A drone's landing gear is made of 22 mm aluminium tube and needs one joint that serves in two places: a leg standing on a skid, and a cross rung meeting a leg. In both, one tube runs straight through and another ends against it at 90°. The ending tube stops 12 mm from the through tube's axis. The legs have walls of 2 mm, the skids and rungs 1.5 mm.

The joint must grip both tubes so that neither slides or turns, without drilling them, and it must be possible to slide it along the through tube before tightening. On a hard landing a leg pushes into the joint with up to 1.8 kN. It lives in mud, ash and rain and should come apart for replacing a bent tube. Eight per drone makes 480 a year.

One slit can close both grips. The tee is cut through its branch and the upper side of its barrel by a 1.2 mm slot, and two 3.5 mm tapping screws beside the branch draw the halves together on both tubes. Printed in PA12 powder, it bends enough to do that and needs no mould.

Both bores are 22.1 mm, so the tubes slide until the screws are tightened. The barrel is 46 mm long and 28 mm across; the branch socket is 26 mm deep.

The ending tube rests on a ledge at 12 mm. A leg's wall is 2 mm, so its end has about 126 mm². The slot takes 5 mm² of that from the ledge, and 1.8 kN on the rest gives 15 MPa on the nylon. A 16 mm opening removes the middle of the thin skin that would otherwise lie between the tubes.

The screws sit 17.5 mm out from both axes, clear of either tube, in lugs 16 mm thick.

CAD program (FreeCAD, mm):

```python
"""Tee."""

import FreeCAD as App
import Part
from FreeCAD import Vector

BOND = 0.1  # a bonded or clamped seat is so much wider than what it takes
PILOT = {2.9: 2.2, 3.5: 2.7}  # for screws that form their own thread
LEG_D = 22
LEG_WALL = 1.5  # of the skids and rungs; the legs have 2
TEE_D, TEE_L, TEE_BRANCH, TEE_STOP, TEE_SLIT, TEE_SCREW, TEE_BOSS_D, TEE_BOSS_L = 28, 46, 38, 12, 1.2, 17.5, 9, 16
UP = Vector(0, 0, 1)
OUT = Vector(1, 0, 0)
IN = Vector(-1, 0, 0)
AHEAD = Vector(0, 1, 0)


def at_x(points, x):
    return [Vector(x, y, z) for y, z in points]


def both_sides(point):
    return [(-point[0], point[1]), point]


def bosses(points, way, d, length):
    return [Part.makeCylinder(d / 2, length, p, way) for p in points]


TEE_SCREWS = both_sides((TEE_SCREW, TEE_SCREW))


def make_tee():
    """Slit through its branch, so that two screws draw it shut on both tubes."""
    end = Vector(0, -TEE_L / 2, 0)
    foot = Vector(0, 0, 0)

    reach = TEE_SCREW + TEE_BOSS_D / 2
    ears = Part.makeBox(TEE_BOSS_L, 2 * reach, reach, Vector(-TEE_BOSS_L / 2, -reach, 0))
    ears = ears.makeFillet(TEE_BOSS_D / 2, [e for e in ears.Edges if e.BoundBox.XLength > 1])

    tee = ears.multiFuse(
        bosses([end], AHEAD, TEE_D, TEE_L)
        + bosses([foot], UP, TEE_D - 1, TEE_BRANCH)
    ).removeSplitter()

    holes = bosses([end], AHEAD, LEG_D + BOND, TEE_L)
    holes += bosses([Vector(0, 0, TEE_STOP)], UP, LEG_D + BOND, TEE_BRANCH)
    holes += bosses([foot], UP, LEG_D - 4 * LEG_WALL, TEE_BRANCH)
    holes.append(Part.makeBox(TEE_SLIT, 2 * TEE_L, TEE_BRANCH, Vector(-TEE_SLIT / 2, -TEE_L, 0)))
    holes += bosses(at_x(TEE_SCREWS, 0), OUT, 3.8, TEE_D)
    holes += bosses(at_x(TEE_SCREWS, 0), IN, PILOT[3.5], TEE_D)
    for hole in holes:
        tee = tee.cut(hole)
    return tee.removeSplitter()


result = make_tee()
Part.show(result)
```
